A loaded turntable is driven through the teeth on its slewing ring. Design the pinion on the gearmotor's shaft; 200 a year.

- Ring: 200 outer teeth, module 3, 20°. The shafts are 330 mm apart, adjustable by about 1.5 mm each way.
- Shaft: 20 mm, with a shoulder at height zero and its end at 21.5 mm. It has a 6 x 6 x 20 mm key to DIN 6885 with round ends.
- The ring's teeth lie between +2 and +22 mm.
- A 28 mm washer, screwed to the shaft's end, must clamp the pinion against the shoulder. A fixed lid above leaves no room for a longer pinion than the washer needs.
- Peak torque on the pinion is 75 N m, in both directions, at up to 60 rpm.
- Grease lubrication, indoors.

From 330 = 3 × (200 + N)/2 the pinion has N = 20 teeth. Its pitch radius is 30 mm, so the peak tooth force is 75/0.03 = 2,500 N. Over the ring's 20 mm width this bends the teeth with about 2,500/(20 × 3 × 0.32) = 130 MPa.

The key is harder on the part. Its straight length of 14 mm bears on 2.5 mm of hub, so 7,500 N press with about 215 MPa. I therefore use 42CrMo4, hardened and ground, which also suits the many tooth contacts of the smaller gear.

Teeth and body are both 22 mm long. They cover the ring's teeth fully and stand 0.5 mm past the shaft's end, so the washer clamps the pinion and not the shaft. The bore has 0.5 mm chamfers for the shoulder's corner. It is turned, broached and hobbed before hardening.

The model, in FreeCAD:

```python
"""Turn pinion."""

import math
import FreeCAD as App
import Part
from FreeCAD import Vector

BACKLASH = 0.15
SHAFT_D = 20
KEY_W = 6
KEY_HUB = 2.8
TURN_MODULE = 3
TURN_TEETH = 20
TURN_PINION_W = 22
LEAD_IN = 0.5


def polar(r, angle):
    return Vector(r * math.cos(math.radians(angle)), r * math.sin(math.radians(angle)), 0)


def gear_face(module, teeth):
    """Involute teeth of 20 degrees, one of them on +x."""
    pressure, pitch = math.radians(20), module * teeth / 2
    base, root, tip = pitch * math.cos(pressure), pitch - 1.25 * module, pitch + module

    def half_tooth(r):
        roll = math.acos(min(base / r, 1))
        return math.degrees((math.pi * module / 2 - BACKLASH) / (2 * pitch) + math.tan(pressure) - pressure - math.tan(roll) + roll)

    edges, start = [], max(base, root)
    for k in range(teeth):
        middle = 360 * k / teeth
        rise, fall = ([polar(r, middle + way * half_tooth(r)) for r in (start, pitch, tip)] for way in (-1, 1))
        feet = [polar(root, middle + way * half_tooth(root)) for way in (-1, 1)]
        if start > root:
            edges.append(Part.LineSegment(feet[0], rise[0]).toShape())
        edges += [Part.Arc(*rise).toShape(), Part.LineSegment(rise[2], fall[2]).toShape(), Part.Arc(*fall[::-1]).toShape()]
        if start > root:
            edges.append(Part.LineSegment(fall[0], feet[1]).toShape())
        edges.append(Part.LineSegment(feet[1], polar(root, middle + 360 / teeth - half_tooth(root))).toShape())
    return Part.Face(Part.Wire(edges))


def keyed_gear(module, teeth, width):
    gear = gear_face(module, teeth).extrude(Vector(0, 0, width))
    r = SHAFT_D / 2
    bore = Part.makeCylinder(r, width)
    lead_ins = [
        Part.makeCone(r + LEAD_IN, r, LEAD_IN),
        Part.makeCone(r, r + LEAD_IN, LEAD_IN, Vector(0, 0, width - LEAD_IN)),
    ]
    keyway = Part.makeBox(r + KEY_HUB, KEY_W, width, Vector(0, -KEY_W / 2, 0))
    return gear.cut([bore, *lead_ins, keyway])


TURN_PINION = (TURN_MODULE, TURN_TEETH, TURN_PINION_W)

result = keyed_gear(*TURN_PINION)
Part.show(result)
```
